Two middle stages of a small reducer are to share one double gear. Heights are in mm from the underside of its larger teeth.

1. Above: it is driven by a 12-tooth pinion, module 0.5, shift +0.3, 12.5 away, with teeth from −0.4 to at least 3.
2. Below: it drives a 38-tooth wheel, module 0.5, shift −0.3, 12.5 away, with teeth between −3.6 and −0.6.
3. In one place it turns freely on a fixed 2.0 steel pin. In the other it is pressed on a knurled 2.15 seat, up to a collar 3.55 across at height 3.4.
4. A bearing face lies at −3.75. In the free place another lies at 3.9.
5. In the pressed place, a neighbour's tooth tips pass 2.65 from the axis above height 3.2.
6. Load: 14 mN·m at 317 rpm when pressed; less torque at 1,000 rpm when free.
7. Greased. 200,000 a year.

One mould can serve both places if a single bore suits both shafts. I make it 2.12 mm: that runs with 0.12 mm of play on the pin and grips the 2.15 mm seat by 0.03 mm.

The larger ring has 38 teeth, 2.5 mm wide, and the smaller has 12 teeth, 3.6 mm long. The small teeth carry 14 / 3 = 4.7 N. Their positive shift thickens the root and leaves about 1.5 mm of wall round the bore. Acetal suits the load and the sliding on steel.

The hub ends at 3.4 mm, where the collar stops it. It is 4.4 mm across, so the neighbour's teeth pass with about 0.4 mm to spare.

Both rings of teeth form in one half of the mould. The other half forms the hub and the recess round it, which is 1 mm deep. The gates go on the recess's floor: three pin gates, evenly spaced 5.6 mm from the axis, so that the teeth fill evenly. A mark up to 0.5 mm high stays at least 0.5 mm below the gear's upper face, clear of every neighbour in both places, and needs no trimming. On the hub's end the collar would partly cover a mark in the pressed place, and it would have to be trimmed flush.

The model, in CadQuery:

```python
"""Cluster gear."""

import math
import cadquery as cq

DRAFT = 0.7
MODULE = 0.5
PINION = 12
WHEEL = 38
SHIFT = 0.3
BACKLASH = 0.06
WHEEL_W = 2.5
PINION_W = 3.6
GEAR_HUB_D = 4.4
GEAR_HUB_H = 3.4
PIN_D = 2
GEAR_BORE = PIN_D + 0.12
SLOPE = math.tan(math.radians(DRAFT))


def turned(*corners):
    """The revolve about z of an outline in (r, z)."""
    return cq.Workplane("XZ").polyline(corners).close().revolve(360, (0, 0, 0), (0, 1, 0))


def post(d, root, tip, lead=0.3):
    """A drafted boss or peg, d across at its chamfered tip."""
    way = math.copysign(lead, tip - root)
    return turned((0, root), (d / 2 + SLOPE * abs(tip - root), root), (d / 2, tip - way), (d / 2 - lead, tip), (0, tip))


def bore(d, mouth, end, lead=0.3):
    """A pin hole with a lead-in at its mouth."""
    way = math.copysign(lead, end - mouth)
    return turned((0, mouth), (d / 2 + lead, mouth), (d / 2, mouth + way), (d / 2, end), (0, end))


def polar(radius, angle):
    return radius * math.cos(angle), radius * math.sin(angle)


def flank(module, teeth, shift):
    """(radius, half angle of the tooth) at the root, and at the start, middle and tip of a 20 degree involute."""
    pressure, pitch = math.radians(20), module * teeth / 2
    base, root, tip = pitch * math.cos(pressure), pitch - (1.25 - shift) * module, pitch + (1 + shift) * module
    involute = lambda angle: math.tan(angle) - angle
    at_base = (module * (math.pi / 2 + 2 * shift * math.tan(pressure)) - BACKLASH) / (2 * pitch) + involute(pressure)
    half = lambda radius: at_base - involute(math.acos(min(base / radius, 1)))
    start = max(base, root)
    return [(radius, half(radius)) for radius in (root, start, 0.55 * start + 0.45 * tip, tip)]


def spur(teeth, shift, z=0):
    """The outline of a spur gear at height z, with a tooth on +x."""
    root, start, middle, tip = flank(MODULE, teeth, shift)
    step = 2 * math.pi / teeth
    at = lambda point, side, k: polar(point[0], k * step + side * point[1])
    outline = cq.Workplane("XY", origin=(0, 0, z)).moveTo(*at(root, -1, 0))
    for k in range(teeth):
        if k:
            outline = outline.lineTo(*at(root, -1, k))
        outline = (
            outline.lineTo(*at(start, -1, k))
            .threePointArc(at(middle, -1, k), at(tip, -1, k))
            .lineTo(*at(tip, 1, k))
            .threePointArc(at(middle, 1, k), at(start, 1, k))
            .lineTo(*at(root, 1, k))
        )
    return outline.close()


result = (
    spur(WHEEL, -SHIFT).extrude(WHEEL_W)
    .union(spur(PINION, SHIFT, -PINION_W).extrude(PINION_W))
    .union(post(GEAR_HUB_D, 1, GEAR_HUB_H, 0.2))
    .cut(turned((3.9, WHEEL_W), (4.1, WHEEL_W - 1), (7.1, WHEEL_W - 1), (7.3, WHEEL_W)))
    .cut(bore(GEAR_BORE, GEAR_HUB_H, -PINION_W, 0.2))
)
```
